This part closes a 196 × 25 mm window, centred at (0, 8.4), from inside a bench instrument's rear wall; 3,000 a year. Positions are in mm from the middle and the top of a circuit board, with x to the right as seen from inside the instrument; the board's sockets need openings of 21 × 9.6 at (−60, 4.7), 19.4 × 11 at (−22, 6.3) with screws 25 apart, 18.5 × 4.6 at (8, 0.2), 12.8 × 11.6 at (29, 5.6), Ø5.6 at (48, 2.6) and Ø10.5 at (66, 6.5). It alone holds a rocker switch, 13.5 × 8.5 at (87, 11.9), and a cable socket, Ø9.1 with flats 8.3 apart, at (−88, 10.9), pushed with 30 N; wall screws of 2.9 mm arrive at (±106, 10.9), and bosses at x = ±107, 9.2 mm inside the wall's face, end 1.2 mm under the board.

Six openings must line up with sockets on a board, so the plate should take its height from that board. Two ears, 10 mm wide, are folded inward and lie in the 1.2 mm between the bosses and the board's underside. That sets the sheet at 1.2 mm, and only one bend comes between board and openings.

I laser-cut it from galvanised steel, all openings in one go. At 224 × 34 mm it overlaps the window by 14 mm at the ends and at least 4 mm above and below. The lower corners are cut away to free the ears, which leaves 2.5 mm there.

The wall screws bite into 2.3 mm holes near the ends, because a plug pushes the plate away from the wall. The cable socket sits 18 mm from one of them. With 30 N on it, the plate bends by 30 × 18 × 194 / 212 = 494 N·mm; beside the hole that makes 494 / (24.9 × 1.2² / 6) = 83 MPa, against a yield of about 140.

The model, in FreeCAD:

```python
"""Port plate. x starts at the board's middle, z at the bench, 16.1 below the board's top; y runs to the rear, and the plate's outer face is at PORT_Y."""

import math
import FreeCAD as App
import Part
from FreeCAD import Vector

SIDES = (-1, 1)


def about(middle, size):
    return middle - size / 2, middle + size / 2


PILOT = 2.3
CLEAR = 3.3
SHEET_T = 1.2
BOARD_Z, BOARD_T = 14.5, 1.6  # boards
BOARD_TOP = BOARD_Z + BOARD_T
PORT_BOARD = ((-112, 112), (150, 188))
PLATE_SCREWS, PLATE_EAR = [(side * 107, 181) for side in SIDES], (10, 12)
PORT_Y, PORT_PLATE_Z = 190.2, (8, 42)
REAR_SCREWS = [(side * 106, 27) for side in SIDES]
SOCKET_AT, ROCKER_AT = (-88, 27), (87, 28)
SERIAL_AT = (-22, 6.3)
SERIAL_SCREWS = 25
PORTS = {"gauge data": (-60, 4.7, 21, 9.6), "serial": (*SERIAL_AT, 19.4, 11), "card": (8, 0.2, 18.5, 4.6), "USB-B": (29, 5.6, 12.8, 11.6)}  # x, height above the board, size
JACKS = {"foot switch": (48, 2.6, 5.6), "adapter": (66, 6.5, 10.5)}  # x, height above the board, diameter
ROCKER_CUT = (13.5, 8.5)
SOCKET_D = 9
SOCKET_FLATS = 8.2


def block(x, y, wide, high):
    """A block as thick as the sheet, centred on x, y."""
    return Part.makeBox(wide, high, SHEET_T, Vector(x - wide / 2, y - high / 2, 0))


def disc(x, y, d):
    """A disc as thick as the sheet, centred on x, y."""
    return Part.makeCylinder(d / 2, SHEET_T, Vector(x, y, 0))


def upright(shape):
    """The edges that run through the thickness of the sheet."""
    return [e for e in shape.Edges if e.BoundBox.ZLength > SHEET_T / 2]


def bend_section(foot, leg, r, t):
    """Sheet that lies on z = 0 toward -y, and turns up through 90 degrees at y = 0."""
    outer = r + t
    k = math.sqrt(0.5)

    def line(a, b):
        return Part.LineSegment(Vector(0, *a), Vector(0, *b)).toShape()

    def bend(a, radius, b):
        middle = Vector(0, radius * k, outer - radius * k)
        return Part.Arc(Vector(0, *a), middle, Vector(0, *b)).toShape()

    return Part.Face(Part.Wire([
        line((-foot, 0), (0, 0)),
        bend((0, 0), outer, (outer, outer)),
        line((outer, outer), (outer, outer + leg)),
        line((outer, outer + leg), (r, outer + leg)),
        line((r, outer + leg), (r, outer)),
        bend((r, outer), r, (0, t)),
        line((0, t), (-foot, t)),
        line((-foot, t), (-foot, 0)),
    ]))


def socket_cutout():
    """The panel cut-out of a size 0 push-pull socket, whose flats keep it from turning."""
    cutout = disc(0, 0, SOCKET_D + 0.1).common(block(0, 0, SOCKET_FLATS + 0.1, 2 * SOCKET_D))
    return cutout.makeFillet(1.6, upright(cutout))


def port_face():
    """The port plate without its ears, seen from inside the instrument and lying on XY."""
    top, half = BOARD_TOP, PORT_BOARD[0][1]
    low, high = PORT_PLATE_Z
    shoulder = BOARD_Z + SHEET_T
    narrow = half - PLATE_EAR[0] - 1.5
    face = Part.makeBox(2 * half, high - shoulder, SHEET_T, Vector(-half, shoulder, 0))
    face = face.fuse(Part.makeBox(2 * narrow, BOARD_Z, SHEET_T, Vector(-narrow, low, 0))).removeSplitter()
    corners = [e for e in upright(face) if min(abs(e.CenterOfMass.y - y) for y in (low, high)) < 0.01]
    face = face.makeFillet(2, corners)

    cuts = []
    for x, z, wide, tall in PORTS.values():
        port = block(x, top + z, wide, tall)
        cuts.append(port.makeFillet(0.5, upright(port)))
    for x, z, d in JACKS.values():
        cuts.append(disc(x, top + z, d))
    for x in about(SERIAL_AT[0], SERIAL_SCREWS):
        cuts.append(disc(x, top + SERIAL_AT[1], CLEAR))
    for x, z in REAR_SCREWS:
        cuts.append(disc(x, z, PILOT))
    cuts.append(block(*ROCKER_AT, *ROCKER_CUT))
    cuts.append(socket_cutout().translated(Vector(*SOCKET_AT, 0)))
    return face.cut(cuts)


stand = App.Placement(Vector(0, PORT_Y, 0), App.Rotation(Vector(1, 0, 0), 90))
plate = port_face().transformed(stand.toMatrix())
for x, y in PLATE_SCREWS:  # ears under the port board
    section = bend_section(PLATE_EAR[1], SHEET_T, SHEET_T, SHEET_T)
    section.translate(Vector(x - PLATE_EAR[0] / 2, PORT_Y - 2 * SHEET_T, BOARD_Z - SHEET_T))
    ear = section.extrude(Vector(PLATE_EAR[0], 0, 0))
    ear = ear.cut(Part.makeCylinder(CLEAR / 2, SHEET_T, Vector(x, y, BOARD_Z - SHEET_T)))
    plate = plate.fuse(ear).removeSplitter()

result = plate
Part.show(result)
```
